Trim for the back of a delivery robot's cabinet: it fills the face between the rear window and the roof, and should look like one dark surface with the window. 200 a year.

Datum: the middle of the trim's lower edge.

- The window pane below is 490 mm wide, 4 mm thick and tinted; its top edge is 1 mm under the datum.
- The face behind is plastic, with its edge rounded by 6 mm. Measured to where face and bevel would meet without the rounding, it is 496 mm wide and ends 76 mm above the datum with 46 mm corner radii. It has a bevel all round, 12 mm wide and 16 mm deep, which must stay free.
- Two countersunk M3 screws in that face, at x ±130 and 44 mm up, hold the cabinet's rear cover. Their heads are 6.7 mm across. They must come out with the trim in place.
- It carries no load, but is wiped with detergent every day.

The trim has to match a glossy pane and carries nothing, so black acrylic sheet suits it: the colour goes right through, and a laser leaves a smooth edge that needs no paint. It also leaves that edge in tension, and cleaners can then craze it, so the cut trims are annealed at 80 °C for four hours and cooled slowly before they are bonded. No tool is needed for 200 a year.

I take 4 mm sheet, so its front lies flush with the pane. The outline is 490 × 73 mm with 43 mm radii at the two upper corners, which leaves the bevel free, follows the flat of the face and is as wide as the pane. The bevel turns away from the face by 53°, so the rounding takes 6 × tan(53°/2) = 3 mm off the flat. At the full 496 × 76 mm, the trim would overhang by that much at the sides and top, over a gap of up to 0.8 mm that holds dirt and detergent, and it would stand 3 mm past the pane on each side. The lower edge is straight and leaves the 1 mm joint to the pane.

Two 8 mm holes at x ±130, 44 mm up, let the 6.7 mm screw heads through. The rear cover therefore comes off with its trim on, and the bond is never broken for service. Without them, the trim would have to be peeled off each time.

The part in FreeCAD (millimetres):

```python
"""Rear upper band."""

import FreeCAD as App
import Part
from FreeCAD import Vector

CAB_W = 520
CAB_H = 870
CAB_R = 58
CAB_Z0 = 298
CAB_Z1, CAB_MID = CAB_Z0 + CAB_H, CAB_Z0 + CAB_H / 2
BEVEL_W = 12
ROUND_W = 3  # the 6 mm rounding beside the bevel takes this off the flat of the face
FACE_W, FACE_R = CAB_W - 2 * (BEVEL_W + ROUND_W), CAB_R - BEVEL_W - ROUND_W
PANE_T = 4
DOOR_H = 700
DOOR_Z0 = 379
DOOR_GAP = 1
DOOR_Z1 = DOOR_Z0 + DOOR_H
FLOOR_Z, FLOOR_T, CEILING_T = 377, 6, 4
UPRIGHT_L = 705
CEILING_Z = FLOOR_Z + UPRIGHT_L
BAY_Z = CEILING_Z + CEILING_T
REAR_ACCESS = 8
FASCIA_X = 130
FASCIA_SCREW_H = 38
FRAME_HOLES = [(x, z - CAB_MID) for z in (FLOOR_Z - FLOOR_T - FASCIA_SCREW_H, BAY_Z + FASCIA_SCREW_H) for x in (FASCIA_X, -FASCIA_X)]


def circles(*patterns):
    """Round holes; each pattern is a diameter and its centres."""
    return [Part.makeCylinder(d / 2, PANE_T + 2, Vector(x, y, -1)) for d, centres in patterns for x, y in centres]


UPPER_EDGE = DOOR_Z1 + DOOR_GAP
UPPER_BAND = CAB_Z1 - BEVEL_W - ROUND_W - UPPER_EDGE
height = UPPER_BAND
access = CAB_MID + FRAME_HOLES[-1][1] - UPPER_EDGE

band = Part.makeBox(FACE_W, height, PANE_T, Vector(-FACE_W / 2, 0, 0))
corners = [e for e in band.Edges if abs(e.CenterOfMass.z - PANE_T / 2) < 0.01 and e.CenterOfMass.y > height / 2]
band = band.makeFillet(FACE_R, corners)
band = band.cut(circles((REAR_ACCESS, [(FASCIA_X, access), (-FASCIA_X, access)])))

result = band
Part.show(result)
```
